Design the body of a short microscope that holds an objective over a camera sensor. Heights count from the top of the 24 mm sensor board: the sensor is 8 mm square and 1 high, M2 screws rise 3.5 mm on a 20 mm square, and the objective's shoulder must sit at 48, in a brass thread ring of 22 mm diameter and 5 thick. The 48 g objective forms its image 150 mm behind the shoulder, and a lens of 12.7 mm diameter, 5 thick and 50 mm focal length has to bring that image onto the sensor. From 31 mm upward a moving plate comes within 13.9 mm of the axis at the back. Stray light spoils the picture; three a year.

The lens position comes first. With its middle near 38 mm up, the light would focus 140 mm further on; 1/(1/50 + 1/140) = 36.8 mm brings the image to about 1.2, close to the sensor's face at 1. So the lens seat lies at 35.5.

Black PETG, printed upright in fine layers, gives a dark bore and round seats. The bore is 16 mm, wide enough for the sensor's 11.3 mm diagonal, and narrows to an 11 mm stop under the lens. The taper prints without support.

The foot is 25 mm square, with heat-set inserts for the four screws. It blends into a 24 mm round tube by 17 mm up, which passes the moving plate with 1.9 mm to spare. A wedge with an M3 nut slot runs up the front left corner, away from that plate.

The ring's socket is 22.2 mm, which leaves only 0.9 mm of wall. That is the weak spot, so the ring is glued in.

The model, in build123d:

```python
"""Optical tube."""

import math
from build123d import *

CLEAR = {2: 2.4, 2.5: 2.9, 3: 3.4, 4: 4.5, 5: 5.5, 6: 6.6}
INSERT_L, INSERT_D = {2: 4, 3: 4, 5: 6, 6: 8}, {2: 3, 3: 4, 5: 6.4, 6: 8}  # heat-set inserts: length and seat
SLIP = 0.2
CAMERA = 24
CAMERA_HOLES = 20
TUBE_D, TUBE_H, TUBE_FOOT, TUBE_FLARE, TUBE_BORE = 24, 48, 4, 17, 16
WEDGE, WEDGE_H, WEDGE_HOLE_Z = (15.5, 8, 6, 20), 43, 37
THREAD_RING_D, THREAD_RING_L = 22, 5
LENS_D = 12.7
LENS_Z = 35.5
LENS_STOP = 11
CAMERA_CORNERS = [(x * CAMERA_HOLES / 2, y * CAMERA_HOLES / 2) for x in (-1, 1) for y in (-1, 1)]
CUT = Mode.SUBTRACT
LOW = (Align.CENTER, Align.CENTER, Align.MIN)


def span(size, middle=0):
    return middle - size / 2, middle + size / 2


def pad(x, y, z, r=0, mode=Mode.ADD):
    """A pad or pocket between the given limits, its upright corners rounded by r."""
    with BuildSketch(Plane.XY.offset(z[0])) as outline:
        with Locations((sum(x) / 2, sum(y) / 2)):
            RectangleRounded(x[1] - x[0], abs(y[1] - y[0]), r) if r else Rectangle(x[1] - x[0], abs(y[1] - y[0]))
    extrude(outline.sketch, z[1] - z[0], mode=mode)


def rounds(plane, spots, d, length, mode=Mode.ADD):
    """Round bosses on a plane, or holes with mode CUT; a negative length runs against the plane's normal."""
    with BuildSketch(plane) as circles:
        with Locations(*spots):
            Circle(d / 2)
    extrude(circles.sketch, length, dir=plane.z_dir, mode=mode)


def holes(plane, spots, d, depth):
    rounds(plane, spots, d, depth, CUT)


def turned(profile, mode=Mode.ADD):
    """Revolves the points (radius, z) about z."""
    with BuildSketch(Plane.XZ) as section:
        Polygon(*profile, align=None)
    revolve(section.sketch, Axis.Z, mode=mode)


def insert_holes(plane, spots, size, depth):
    """Seats for heat-set inserts, with the screw's way running on to depth."""
    holes(plane, spots, INSERT_D[size], math.copysign(INSERT_L[size], depth))
    holes(plane, spots, size + 0.3, depth)


reach, nose, root, heel = WEDGE
with BuildPart() as part:
    pad(span(CAMERA + 1), span(CAMERA + 1), (0, TUBE_FOOT), 2.5)
    with BuildSketch(Plane.XY.offset(TUBE_FOOT)):
        RectangleRounded(CAMERA + 1, CAMERA + 1, 2.5)
    with BuildSketch(Plane.XY.offset(TUBE_FLARE)):
        RectangleRounded(TUBE_D - 1, TUBE_D - 1, TUBE_D / 2 - 1)
    loft()
    Cylinder(TUBE_D / 2, TUBE_H, align=LOW)
    with BuildSketch(Plane.XY.offset(TUBE_FOOT)):
        Polygon((root, -heel / 2), (reach, -nose / 2), (reach, nose / 2), (root, heel / 2), align=None, rotation=225)
    extrude(amount=WEDGE_H - TUBE_FOOT)
    bore, stop, cell = TUBE_BORE / 2, LENS_STOP / 2, LENS_D / 2 + SLIP
    turned([(0, 0), (bore, 0), (bore, LENS_Z - 6), (stop, LENS_Z - 2), (stop, LENS_Z), (cell, LENS_Z), (cell, TUBE_H), (0, TUBE_H)], CUT)
    holes(Plane.XY.offset(TUBE_H), [(0, 0)], THREAD_RING_D + SLIP, -THREAD_RING_L)
    insert_holes(Plane.XY, CAMERA_CORNERS, 2, 5)
    corner = Vector(-1, -1, 0).normalized()
    holes(Plane(corner * reach, x_dir=(0, 0, 1), z_dir=corner), [(WEDGE_HOLE_Z, 0)], CLEAR[3], -4)
    with BuildSketch(Plane.XY.offset(WEDGE_H)):
        with Locations(corner * (reach - 2.8)):
            Rectangle(2.6, 5.8, rotation=45)
    extrude(amount=WEDGE_HOLE_Z - WEDGE_H - 3, mode=CUT)

result = part.part
```
